Design the outer half of a bicycle's cable disc brake, 200,000 a year, used in rain and salt. Measure from the pad axis and the joint face; x follows the rotor's rim, y points away from the hub. Two M6 screws join the halves at (15.7, 12.8) and (-19.5, 11.2). Two M6 frame bolts, 74 mm apart and 7 mm outboard, stand square to a line 32° from x, centred at (-1.5, 6.1); allow 1.5 mm of sideways adjustment. A ramp disc, 21.8 mm across with three 2 x 1.5 mm pegs at 9.8 mm radius, seats 13.5 mm deep and takes 3,000 N; a 12 x 6 mm bush sits behind it, inside a torsion spring of 1.8 mm wire, 20.4 mm mean diameter. A pad 25.7 mm wide, its back 3.6 mm deep, brings 1,200 N along x. The 5.8 mm cable ferrule lies 25.8 mm from the axis, 20 mm outboard, at 16° to x. At the outer end an arm works the ramp's balls; it swings 36°, until its dog, 4.4 mm wide at 16 mm radius, meets the body. A 24.6 mm dust ring covers the spring. The pads' clip hooks behind ledges in the pad pocket, and a rubber boot snaps over a bead where the wire leaves the cable stop.

The body takes thrust back to the joint screws and drag to the frame, so it is 6061-T6, drop forged, then milled and painted with the bores masked. The 22 mm ramp bore, the peg holes and the 26 mm wide pad pocket all open at the joint face, where cutters reach them. The spring's groove comes in from the outer end.

Between ramp seat and groove 1.7 mm of floor is left. At the groove's inner wall the thrust shears it with 3,000 / (2π × 8.8 × 1.7) = 32 MPa, with bending on top.

The tabs are milled to 5.8 mm on both faces, so the washers sit flat. Their slots, 9 x 6.6 mm, give the bolts 1.5 mm each way. The cable stop is bored 5.9 mm for 8 mm, then 2.5 mm, so the ferrule has a shoulder and the wire runs free. The screws pass through 6.4 mm holes with 11 mm head seats.

CAD program (CadQuery, mm):

```python
"""Outboard body."""

import math
import cadquery as cq

POST_PITCH, POST_Z, POST_TILT, POST_SHIFT = 74, -7, 32, (2, 6)
MOUNT = cq.Location((0, 0, 0), (0, 0, 1), POST_TILT) * cq.Location((*POST_SHIFT, 0))
TAB_END, TAB_T, TAB_W = 43.8, 5.8, 13.5
TAB_SEAT, TAB_STOCK, CORNER_R = 28.6, 1.4, 2.6
TABS = [(end * TAB_END, y, 2.5) for end, y in ((1, TAB_STOCK), (-1, TAB_STOCK), (-1, -TAB_T - TAB_STOCK), (1, -TAB_T - TAB_STOCK))]
SLOT_L, SLOT_W = 9, 6.6
JOINT_STOCK = 1
OUTBOARD_SECTIONS = {
    JOINT_STOCK: [(23, 20, 4), (-28.8, 16.8, 10.5), (-28.3, -8, 6), (-22, -15.5, 8), (12, -15.5, 12), (23, 6, 12)],
    -7: [(22.2, 19.1, 4.5), (-27.5, 15.9, 9.5), (-23.5, -5, 7.5), (-16.5, -15, 10), (10.5, -15, 12), (21.5, 6.5, 12)],
    -13: [(21, 18, 6), (-24.5, 15, 9.5), (-19.5, -5, 9), (-12, -14.6, 11), (9.5, -14.6, 12), (19.5, 5, 12)],
    -21.5: [(14, 13.8, 13), (-13.6, 13.2, 14), (-14, -6, 13), (-6, -14, 13), (8.4, -14, 13), (14, -2, 11)]}
BARREL_END, BARREL_FACE_R = -20.5, 17
FLOOR_Y, RECESS_END, RECESS_BLEND = 13, -10, 2
RECESS = [(9, FLOOR_Y, CORNER_R), (18.8, 30, 0), (-26.9, 30, 0), (-9.7, FLOOR_Y, CORNER_R)]  # its rim is left sharp
WINDOW_X = 8.4
OUTBOARD_FLOOR = -4
POCKET_X = 13
POCKET_R = 2.1
LEDGE_Y, LEDGE_R, LEDGE_SLOPE = 7, 0.8, 30  # the pocket's roof rises behind a ledge, so that the clip's hooks slide as its legs spread
POCKET_ROOF = LEDGE_Y + (POCKET_X - WINDOW_X) * math.tan(math.radians(LEDGE_SLOPE))
POCKET = [(POCKET_X, -22, 0), (POCKET_X, POCKET_ROOF, POCKET_R), (WINDOW_X, LEDGE_Y, LEDGE_R), (WINDOW_X, 19, 0),
          (-WINDOW_X, 19, 0), (-WINDOW_X, LEDGE_Y, LEDGE_R), (-POCKET_X, POCKET_ROOF, POCKET_R), (-POCKET_X, -22, 0)]
UPPER_BOLT, LOWER_BOLT = (15.7, 12.8, -13), (-19.5, 11.2, -7)  # the middle of each head's seat
BOLT_HOLE, BOLT_SEAT_D = 6.4, 11  # clearance for M6 by ISO 273, fine series
CABLE_ANGLE, CABLE_OFFSET, CABLE_Z = 16, 25.8, -20
CABLE = (cq.Location((0, 0, 0), (0, 0, 1), CABLE_ANGLE) * cq.Location((0, CABLE_OFFSET, CABLE_Z))
         * cq.Location((0, 0, 0), (0, 1, 0), 90))
STOP_D, STOP_FROM, STOP_TO, NIPPLE_END = 8.8, 15, 31, 12.4
NIPPLE = [(3.2, NIPPLE_END, 0.4), (3.2, 13.5, 0.3), (2.7, 14, 0.3), (2.7, STOP_FROM)]  # the wire boot's bead
FERRULE_D, FERRULE_DEPTH, WIRE_HOLE = 5.9, 8, 2.5
WEB = [(5, 8, 0), (20.5, 8, 0), (18.5, 21, 8), (17.3, 31.5, 2), (8.6, 30, 2)]  # its edges are the dies' parting and stay sharp
WEB_BEVEL = [(7.3, 20.5, -11), (14, 33.5, -18), (-5, 20.5, -28)]  # three points of a plane
WEB_FACE = [(19.9, 2, 0), (20.3, -11.3, 7), (36, -20, 0), (36, 2, 0)]  # (y, z) of the room over the web
BLEND_R, BLEND_ROOTS = 2, [(7, 17.5, -8), (22, 13, -5), (-24, -6.5, -6), (-19, -13, -6)]  # where the web and the tabs meet the barrel
BALL_START = 39
SWING = 36
TRACK_ARC = SWING / 2 + 3  # the arm meets its stop before the balls reach the tracks' ends
BORE_D, BORE_END = 22, -13.5
PEG_HOLE = 2.1
PEG_R = 9.8
PEG_START = BALL_START - TRACK_ARC / 2 + 60
BUSH_D = 12
SPRING_WIRE, SPRING_R = 1.8, 10.2
LEG_ANGLE = -10
SPRING_TURNS = 2.6
SPRING_FLOOR = -15.2
SPRING_TAIL = 8
SPRING_ROOM, TAIL_SLOT = (8.8, 11.9), 3  # the groove is narrow, so that the tail has a long wall to bear on
SPRING_ANGLE = 180 + LEG_ANGLE + 360 * SPRING_TURNS
TAIL_X, TAIL_ENDS = SPRING_R + (SPRING_WIRE - TAIL_SLOT) / 2, (4.5, SPRING_TAIL + 0.2)
DUST_R = 12.3
DUST_ROOM_R, DUST_ROOM_FLOOR = DUST_R + 0.2, -18.5  # the groove's mouth is wider, for the dust ring
DOG_R = 16
REBATE_W, REBATE_FLOOR, REBATE_FROM, REBATE_ARC = 5, -16.3, 179.6, 56


def outline(corners):
    """A polygon with a radius at each corner."""
    points = [c[:2] for c in corners]
    sketch = cq.Sketch().polygon(points + points[:1])
    for x, y, *radius in corners:
        if any(radius):
            sketch = sketch.vertices(cq.selectors.NearestToPointSelector((x, y, 0))).fillet(radius[0]).reset()
    return sketch


def section(corners, z):
    """The outline's wire at a height."""
    return outline(corners).faces().val().outerWire().moved(cq.Location((0, 0, z)))


def level(z):
    return cq.Workplane("XY", origin=(0, 0, z))


def turned(corners):
    """A body of revolution about the cable, from corners (r, z, radius)."""
    plane = cq.Plane(CABLE * cq.Location((0, 0, 0), (1, 0, 0), 90))
    return cq.Workplane(plane).placeSketch(outline(corners)).revolve(360, (0, 0, 0), (0, 1, 0))


def arc_slot(start, arc, width, z):
    """A round-ended band on the dog's circle."""
    def at(r, angle, along=0):
        a = math.radians(angle)
        return r * math.cos(a) - along * math.sin(a), r * math.sin(a) + along * math.cos(a)

    inner, outer = DOG_R - width / 2, DOG_R + width / 2
    middle, end = start + arc / 2, start + arc
    return (
        level(z)
        .moveTo(*at(outer, start))
        .threePointArc(at(outer, middle), at(outer, end))
        .threePointArc(at(DOG_R, end, width / 2), at(inner, end))
        .threePointArc(at(inner, middle), at(inner, start))
        .threePointArc(at(DOG_R, start, -width / 2), at(outer, start))
        .close()
    )


def web():
    height = JOINT_STOCK - BARREL_END + 0.3
    root = section(WEB, JOINT_STOCK)
    tip = root.offset2D(-height * math.tan(math.radians(3)), "intersection")[0].moved(cq.Location((0, 0, -height)))
    blank = cq.Workplane(obj=cq.Solid.makeLoft([root, tip]))
    room = cq.Workplane("YZ").placeSketch(outline(WEB_FACE)).extrude(30)
    bevel = cq.Face.makeFromWires(cq.Wire.makePolygon([cq.Vector(*p) for p in WEB_BEVEL], close=True))
    over_bevel = cq.Solid.extrudeLinear(bevel, cq.Vector(0.1, -0.03, 1) * 30)
    return blank.cut(room).cut(cq.Workplane(obj=over_bevel))


def outboard_forging():
    barrel = cq.Workplane(obj=cq.Solid.makeLoft([section(corners, z) for z, corners in OUTBOARD_SECTIONS.items()]))
    cable_stop = turned([(0, NIPPLE_END - 0.3), *NIPPLE, (STOP_D / 2, STOP_FROM + 0.2, 0.5),
                         (STOP_D / 2, STOP_TO, 1), (0, STOP_TO + 0.4)])
    tabs = (
        cq.Workplane(cq.Plane(MOUNT * cq.Location((0, 0, JOINT_STOCK))))
        .placeSketch(outline(TABS))
        .extrude(-TAB_W - JOINT_STOCK, taper=3)
        .faces("<Z").edges().fillet(1.5)
    )
    forging = barrel.union(web()).union(cable_stop).union(tabs)
    edges = forging.edges().vals()
    roots = [cq.Vertex.makeVertex(*root) for root in BLEND_ROOTS]
    return forging.newObject([min(edges, key=lambda e: e.distance(root)) for root in roots]).fillet(BLEND_R)


def tab_seats():
    """What is milled off both faces of both tabs, for the washers; each outline runs anticlockwise."""
    far = TAB_END + 4
    return [[(end * TAB_SEAT, y + side * 6, 0), (end * TAB_SEAT, y, CORNER_R), (end * far, y, 0)][::end * side] + [(end * far, y + side * 6, 0)]
            for end in (1, -1) for y, side in ((0, 1), (-TAB_T, -1))]


body = outboard_forging().cut(level(0).rect(200, 200).extrude(2 * JOINT_STOCK))

# Recess, clip pocket and bore
recess = level(0).placeSketch(outline(RECESS)).extrude(RECESS_END).faces("<Z").edges().fillet(RECESS_BLEND)
body = (
    body.cut(recess)
    .cut(level(0).placeSketch(outline(POCKET)).extrude(OUTBOARD_FLOOR))
    .cut(level(0).circle(BORE_D / 2).extrude(BORE_END))
    .cut(level(0).polarArray(PEG_R, PEG_START, 360, 3).circle(PEG_HOLE / 2).extrude(SPRING_FLOOR))
    .cut(level(0).circle(BUSH_D / 2).extrude(-40))
    .cut(level(BARREL_END).circle(BARREL_FACE_R).extrude(-3))
)

# Rooms for the spring, its tail, the dust ring and the dog
tail_slot = (
    level(SPRING_FLOOR)
    .transformed(rotate=(0, 0, SPRING_ANGLE))
    .center(TAIL_X, sum(TAIL_ENDS) / 2)
    .slot2D(TAIL_ENDS[1] - TAIL_ENDS[0] + TAIL_SLOT, TAIL_SLOT, 90)
    .extrude(-8)
)
body = (
    body.cut(level(SPRING_FLOOR).circle(SPRING_ROOM[1]).circle(SPRING_ROOM[0]).extrude(-8))
    .cut(tail_slot)
    .cut(level(DUST_ROOM_FLOOR).circle(DUST_ROOM_R).circle(SPRING_R).extrude(-4))
    .cut(arc_slot(REBATE_FROM, REBATE_ARC, REBATE_W, REBATE_FLOOR).extrude(-8))
)

# Bolts
for seat in (UPPER_BOLT, LOWER_BOLT):
    bolt = cq.Workplane("XY", origin=seat)
    body = body.cut(bolt.circle(BOLT_HOLE / 2).extrude(15, both=True))
    body = body.cut(cq.Workplane("XY", origin=seat).circle(BOLT_SEAT_D / 2).extrude(-15))

# Tabs
for seat in tab_seats():
    body = body.cut(cq.Workplane(cq.Plane(MOUNT)).placeSketch(outline(seat)).extrude(-TAB_W - 0.5))
post_slots = (
    cq.Workplane(cq.Plane(MOUNT * cq.Location((0, 0, POST_Z), (1, 0, 0), -90)))
    .pushPoints([(-POST_PITCH / 2, 0), (POST_PITCH / 2, 0)])
    .slot2D(SLOT_L, SLOT_W, 90)
    .extrude(-TAB_T)
)
body = body.cut(post_slots)

# Cable stop
ferrule_end = STOP_TO - FERRULE_DEPTH
ferrule = turned([(0, ferrule_end - 0.3 * FERRULE_D), (FERRULE_D / 2, ferrule_end),
                  (FERRULE_D / 2, STOP_TO + 1), (0, STOP_TO + 1)])
wire_hole = cq.Workplane(cq.Plane(CABLE * cq.Location((0, 0, ferrule_end)))).circle(WIRE_HOLE / 2).extrude(-12)
body = body.cut(ferrule).cut(wire_hole)

result = body
```
